A beginner opens this door under a toy quadcopter by thumb, at every battery change. 50,000 a year. Datum: craft's middle at the body seam, z up, y aft.

- Fill an opening 26.6 mm wide, from y = -10 to 44, flush with the belly: 15.5 mm below the seam, 39 to 42 wide, superellipse of power 2.8.
- Hinge at y = -17, z = -16.4, in saddles 2 mm wide that reach x = ±7.5, through a notch 10.6 wide. Swing 177°.
- Hold shut on a ledge at z = -13, behind a 10.6 mm notch that ends at y = 48.75. The space above is free to z = 5.
- Stops at x = ±8.1, y = 40.5, z = -11.4 allow 0.6° past shut.
- Hold a cell of 25 x 44 x 8.5 mm under a roof at z = -2.1, from y = -15 to 30.2, by a foam pad of 6.5 x 28 x 5.
- Leave the bay clear while the cell is tilted in.

Thumb, hinge and latch all act on one piece, so I mould it in ABS with the hinge pins and the spring in the same shot.

The panel is 1 mm thick and follows the belly, with 0.3 mm of gap at its sides. Four ribs stiffen it. A flat land at z = -14.2 carries the foam, which is squeezed by 1.4 mm under the cell. The cell's rear stop stands on the door, so it swings away with it.

The pins are 1.8 mm thick and reach 2.2 mm past a 10 mm knuckle.

The latch has a 1 mm barb, and its free leg must give about 1.3 mm at the ledge for the door to swing out. A single leg 1.2 mm thick and 11 mm long would strain by 3 × 1.2 × 1.3 / (2 × 11²) = 1.9 % at each opening. I fold the spring into a U, so a second leg and the bend flex as well and the strain falls. A fin on the free leg meets the door's end after about 1.8 mm at the leg's tip, before a strong thumb overbends it.

CAD program (build123d, mm):

```python
"""Battery door."""

import functools
import math
from bisect import bisect
from itertools import accumulate
from build123d import *

DOWN = -1
WALL = 1.0
DRAFT = 1.0
RIB = 1.1
FUSELAGE = [(-68, 10, -9, 8.6, 2.7, 2.2), (-61, 12.6, -11.7, 11.3, 2.7, 2.1), (-52, 15, -13.8, 14.5, 2.6, 2.1), (-35, 17.5, -15.1, 19.5, 2.5, 2.4),
            (-14, 19.5, -15.5, 23.5, 2.5, 2.8), (8, 20.5, -15.5, 25, 2.5, 2.8), (28, 21, -15.5, 23.5, 2.5, 2.8), (46, 20, -15.2, 18.5, 2.5, 2.8),
            (68, 18, -13.5, 15, 2.5, 2.6)]
NOSE, TAIL_DOME = -67.5, 13  # the last row is the foot of a dome this deep, which ends at its y
CELL_ROOM = 45.2
BAY_HALF, BAY_FRONT, BAY_REAR, BAY_FLOOR, DOOR_GAP = 13.3, -15, 44, -12, 0.3
CELL_Y, CELL_STOP = BAY_FRONT + CELL_ROOM / 2, BAY_FRONT + CELL_ROOM
DOOR_FRONT = BAY_FRONT + 5  # the cell's front end is tucked over the shell's edge
HINGE_Y, HINGE_Z, HINGE_R, HINGE_PIN_D, HINGE_PIN_L, TONGUE_HALF = -17, -16.4, 1.2, 1.8, 2.2, 5
DOOR_RIB_X = 8.1  # the outer two of four ribs
CELL_STOP_Z = -7.5  # the cell's rear stop is on the door, so nothing is in the way while the cell is tilted in
LATCH_HALF, LATCH_T, LATCH_GAP, LATCH_TOP, LATCH_TIP, LATCH_BARB, LEDGE_Z = 5, 1.2, 1.7, 0, -16.2, 1, -13
LATCH_LEAN = 2
LATCH_Y = BAY_REAR - DOOR_GAP + LATCH_GAP + LATCH_T + LATCH_LEAN  # rear face of the free leg, at the ledge
LATCH_BEND = LATCH_TOP - LATCH_GAP / 2 - LATCH_T
FOAM = (6.5, 28, 5)
FOAM_Z = -14.2
ALONG_Y = Plane.XY.rotated((0, 0, 90))


def tan(degrees):
    return math.tan(math.radians(degrees))


def section(x, y0, y1, z0, z1, above, below, side=0, mid=0.0, slope=tan(1.5)):
    """The outline across X at x. Fullness 2 is an ellipse; both halves lean in from mid, for draft."""
    y, half, edges = (y0 + y1) / 2, (y1 - y0) / 2, []
    for high, power in ((z1 - mid, above), (z0 - mid, below)):
        lean = min(slope * abs(high), 0.6 * half)
        turns = [k * math.pi / 400 for k in range(401)]
        rise = [abs(math.sin(t)) ** (2 / power) if 0 < k < 400 else 0 for k, t in enumerate(turns)]
        fine = [Vector(x, y + (half - lean * r) * math.copysign(abs(math.cos(t)) ** (2 / power), math.cos(t)), mid + high * r) for t, r in zip(turns, rise)]
        run = [0, *accumulate((b - a).length for a, b in zip(fine, fine[1:]))]
        spots = [(bisect(run, s := run[-1] * k / 12) - 1, s) for k in range(1, 12)]
        points = [fine[0], *(fine[i] + (fine[i + 1] - fine[i]) * ((s - run[i]) / (run[i + 1] - run[i])) for i, s in spots), fine[-1]]
        ways = [Vector(0, -lean, way * high).normalized() * (run[-1] / 12) for way in (1, -1)]
        edges.append(Edge.make_spline(points, ways, parameters=list(range(13)), scale=False))
    return Wire([edges[side < 0], Edge.make_line((x, y0, mid), (x, y1, mid))] if side else edges)


def even(rows, count):
    """Rows at even steps, on curves that pass through the given ones and never overshoot them."""
    steps = [math.hypot(b[0] - a[0], max(abs(v - u) for u, v in zip(a[1:5], b[1:5]))) for a, b in zip(rows, rows[1:])]
    rates = [[(v - u) / h for u, v in zip(a, b)] for a, b, h in zip(rows, rows[1:], steps)]
    slopes = [rates[0], *([2 * p * q / (p + q) if p * q > 0 else 0 for p, q in zip(a, b)] for a, b in zip(rates, rates[1:])), rates[-1]]
    out = []
    for i in range(count):
        s, k = i * sum(steps) / (count - 1), 0
        while k < len(steps) - 1 and s > steps[k]:
            s, k = s - steps[k], k + 1
        t, h = s / steps[k], steps[k]
        out.append([(1 + 2 * t) * (1 - t) ** 2 * a + t * (1 - t) ** 2 * h * p + t * t * (3 - 2 * t) * b + t * t * (t - 1) * h * q
                    for a, b, p, q in zip(rows[k], rows[k + 1], slopes[k], slopes[k + 1])])
    return out


def laid(rows, inset=0.0, dome=0):
    """The rows moved in by a wall's thickness, with the last end closed by a dome."""
    near = [(rows[max(k - 1, 0)], rows[min(k + 1, len(rows) - 1)]) for k in range(len(rows))]
    rows = [(r[0], *(r[i] + inset * math.hypot(1, (b[i] - a[i]) / (b[0] - a[0])) * (1 if i % 2 else -1) for i in range(1, 5)), *r[5:]) for r, (a, b) in zip(rows, near)]
    if dome:
        x, *sizes, above, below = rows.pop()
        rows += [(x - dome + (dome - inset) * math.sqrt(1 - f * f), *(v * f for v in sizes), above, below) for f in (1, 0.93, 0.8, 0.6, 0.4, 0.2)]
    return even(rows, 28 if dome else 14)


def body(rows, side=0, mid=0.0, at=Plane.XY):
    """A smooth solid along X through rows (x, y0, y1, z0, z1, fullness above, below); side gives one half."""
    near = [(rows[max(k - 1, 0)], rows[min(k + 1, len(rows) - 1)]) for k in range(len(rows))]
    steep = [min(math.hypot(1, max(abs(b[1] - a[1]), abs(b[2] - a[2])) / (b[0] - a[0])), 4) for a, b in near]
    return Solid.make_loft([at * section(*r, side, mid, tan(1.5) * s) for r, s in zip(rows, steep)])


def fuselage_rows(inset):
    return laid([(y, -w, w, *rest) for y, w, *rest in FUSELAGE], inset, TAIL_DOME)


def drafted(face, root, tip, draft=DRAFT):
    """A face in plan, drawn from the height root to the height tip, narrowing on the way."""
    solid = Solid.extrude(face.translate((0, 0, root)), (0, 0, tip - root))
    sides = [f for f in solid.faces() if abs(f.normal_at().Z) < 0.5]
    return solid.draft(sides, Plane((0, 0, root), z_dir=(0, 0, tip - root)), draft) if draft else solid


def pad(x, y, length, width, root, tip, draft=DRAFT, corner=0.0):
    """A rib, pad or pocket of that size at its root."""
    with BuildSketch() as plan, Locations((x, y)):
        RectangleRounded(length, width, corner) if corner else Rectangle(length, width)
    return drafted(plan.face(), root, tip, draft)


@functools.cache
def fuselage(side, inset=0.0):
    mid = -side * 0.3 * inset
    with BuildPart() as half:
        add(body(fuselage_rows(inset), side, mid, ALONG_Y))
        split(bisect_by=Plane((0, NOSE + inset, 0), z_dir=(0, 1, -side * tan(1.5))))
    return half.part


def latch_profile():
    """The U-shaped spring at the door's end, with its barb and thumb tab, in y and z."""
    root, lean = BAY_REAR - DOOR_GAP - LATCH_T, 0.15
    near, far, foot = root + lean, LATCH_Y - LATCH_LEAN, LATCH_Y + 0.05
    middle, r = (near + far) / 2, (far - near) / 2
    with BuildSketch(Plane.YZ) as profile:
        with BuildLine():
            Polyline((near, LATCH_BEND), (root, -14.8), (root + LATCH_T, -14.8), (near + LATCH_T, LATCH_BEND))
            ThreePointArc((near + LATCH_T, LATCH_BEND), (middle, LATCH_BEND + r - LATCH_T), (far - LATCH_T, LATCH_BEND))
            Polyline((far - LATCH_T, LATCH_BEND), (LATCH_Y - LATCH_T, LEDGE_Z), (foot - LATCH_T, LATCH_TIP), (LATCH_Y - 0.05, LATCH_TIP), (LATCH_Y, LEDGE_Z),
                     (LATCH_Y + LATCH_BARB, LEDGE_Z), (LATCH_Y + LATCH_BARB, LEDGE_Z + 0.4), (LATCH_Y - 0.45, LEDGE_Z + 2.6), (far, LATCH_BEND))
            ThreePointArc((far, LATCH_BEND), (middle, LATCH_BEND + r), (near, LATCH_BEND))
        make_face()
    return profile.sketch


def cell_stop():
    with BuildPart() as stop:
        add(pad(0, CELL_STOP + RIB / 2, 2 * DOOR_RIB_X, RIB, -16, CELL_STOP_Z, 0.5))
        chamfer(stop.faces().sort_by(Axis.Z)[-1].edges().sort_by(Axis.Y)[0], 0.5)
    return stop.part


@functools.cache
def make_battery_door():
    front, rear = DOOR_FRONT + 0.45, BAY_REAR - DOOR_GAP
    with BuildPart() as ribs:
        starts = {k * DOOR_RIB_X / 2: HINGE_Y + 0.2 if abs(k) < 2 else front + 0.5 for k in (-2, -1, 1, 2)}
        add([pad(x, (start + rear - 1) / 2, RIB + 0.1, rear - 1 - start, -16, BAY_FLOOR) for x, start in starts.items()])
        add(pad(0, CELL_Y, DOOR_RIB_X, FOAM[1] + 1, -16, FOAM_Z))  # flat land for the foam
        add(cell_stop())
        add(fuselage(DOWN, WALL / 2), mode=Mode.INTERSECT)
    with BuildPart() as door:
        with BuildSketch(Plane.XY.offset(-17)):
            with Locations((0, (front + rear) / 2)):
                RectangleRounded(2 * (BAY_HALF - DOOR_GAP), rear - front, 1.8)
            with Locations((0, HINGE_Y)):
                Rectangle(2 * TONGUE_HALF, front + 2 - HINGE_Y, align=(Align.CENTER, Align.MIN))
        extrude(amount=7)
        add(fuselage(DOWN), mode=Mode.INTERSECT)
        add(fuselage(DOWN, WALL), mode=Mode.SUBTRACT)
        add(ribs.part)
        # knuckle and hinge pins
        with BuildSketch(Plane.YZ), Locations((HINGE_Y, HINGE_Z)):
            Circle(HINGE_R)
            Rectangle(HINGE_R, HINGE_R + 0.4, align=(Align.MIN, Align.MIN))
        extrude(amount=TONGUE_HALF, both=True)
        with Locations((0, HINGE_Y, HINGE_Z)):
            Cylinder(HINGE_PIN_D / 2, 2 * (TONGUE_HALF + HINGE_PIN_L), rotation=(0, 90, 0))
        add(latch_spring())
    return door.part


def latch_spring():
    with BuildPart() as spring:
        extrude(latch_profile(), amount=LATCH_HALF, both=True)
        add(latch_width(), mode=Mode.INTERSECT)
        # a fin on the free leg meets the door's end before the spring is overbent
        with BuildSketch(Plane.YZ):
            inner = LATCH_Y - LATCH_LEAN - LATCH_T
            Polygon((inner + 0.02, LATCH_BEND), (inner + 0.16, LATCH_TIP), (LATCH_Y - 0.6, LATCH_TIP), (LATCH_Y - 0.6, LEDGE_Z), (inner + 0.6, LATCH_BEND), align=None)
        extrude(amount=WALL / 2, both=True)
    return spring.part


def latch_width():
    """The spring narrows above its barb."""
    with BuildPart() as width:
        add([pad(0, LATCH_Y - 2, 2 * LATCH_HALF, 14, LEDGE_Z, tip, draft) for tip, draft in ((LATCH_TOP + 1, 3), (LATCH_TIP - 1, 1))])
    return width.part


result = make_battery_door()
```
